This plate carries a drone's stabilised camera and hangs on four rubber dampers, whose 9 mm necks button into it and whose grooves are 1.5 mm wide; they stand at x ±21.5 and y ±20 mm from their common middle, with bodies 17.5 mm across. A 12 mm wide bracket is fixed under it by M2.5 screws at (5.3, 7) and (5.3, −2), and a control board of 24 × 26 mm is taped on top near the middle. The load is 0.2 kg, centred at about (5, −12), which a hard landing raises to 13 N. One is needed per craft, 1,000 a year, for dry outdoor use.

The dampers' grooves set the thickness at 1.5 mm. The plate only has to join four dampers to one bracket, so it is an X, routed from phenolic laminate, with nothing at the sides where no load runs.

Each arm of the X is 17.5 mm wide, as wide as the damper's body, which leaves 4.25 mm round the 9 mm hole while the rubber is pulled through. The inner corners have 5 mm radii, because the arms bend most near the crossing.

The load sits ahead of the middle and to one side, so one front damper takes about half of it: 6.5 N, 24 mm from the nearer screw. On a section of 17.5 × 1.5 mm that gives some 24 MPa, a quarter of what the laminate bears. The bracket's screws pass through 2.7 mm holes, and the crossing leaves a flat for the board's tape.

The part in build123d (millimetres):

```python
"""Damped plate. The dampers' common middle lies at (0, -123); the front is toward -y, and z = 0 is the underside."""

import math
from build123d import *

PLATE_T = 1.5
M25_CLEAR = 2.7
ROLL_X = 5.3  # the bracket's two screws lie on this line
DAMPER_X = 21.5
DAMPER_YS = (-143, -103)
DAMPER_D = 17.5
DAMPER_NECK = 9
HANGER_SCREWS = (-116, -125)


def both_sides(points):
    return [(side * x, y) for x, y in points for side in (1, -1)]


DAMPERS = both_sides([(DAMPER_X, y) for y in DAMPER_YS])


def damper_cross():
    """An X whose four ends take the dampers."""
    front, rear = DAMPER_YS
    with BuildSketch() as sketch:
        with Locations((0, (front + rear) / 2)):
            for side in (1, -1):
                SlotCenterToCenter(math.hypot(2 * DAMPER_X, rear - front), DAMPER_D, rotation=side * math.degrees(math.atan2(rear - front, 2 * DAMPER_X)))
        fillet(sketch.vertices().filter_by_position(Axis.X, -0.1, 0.1) + sketch.vertices().filter_by_position(Axis.Y, (front + rear) / 2 - 0.1, (front + rear) / 2 + 0.1), 5)
    return sketch.sketch


with BuildPart() as plate:
    with BuildSketch():
        add(damper_cross())
        with Locations(*DAMPERS):
            Circle(DAMPER_NECK / 2, mode=Mode.SUBTRACT)
        with Locations(*[(ROLL_X, y) for y in HANGER_SCREWS]):
            Circle(M25_CLEAR / 2, mode=Mode.SUBTRACT)
    extrude(amount=PLATE_T)

result = plate.part
```
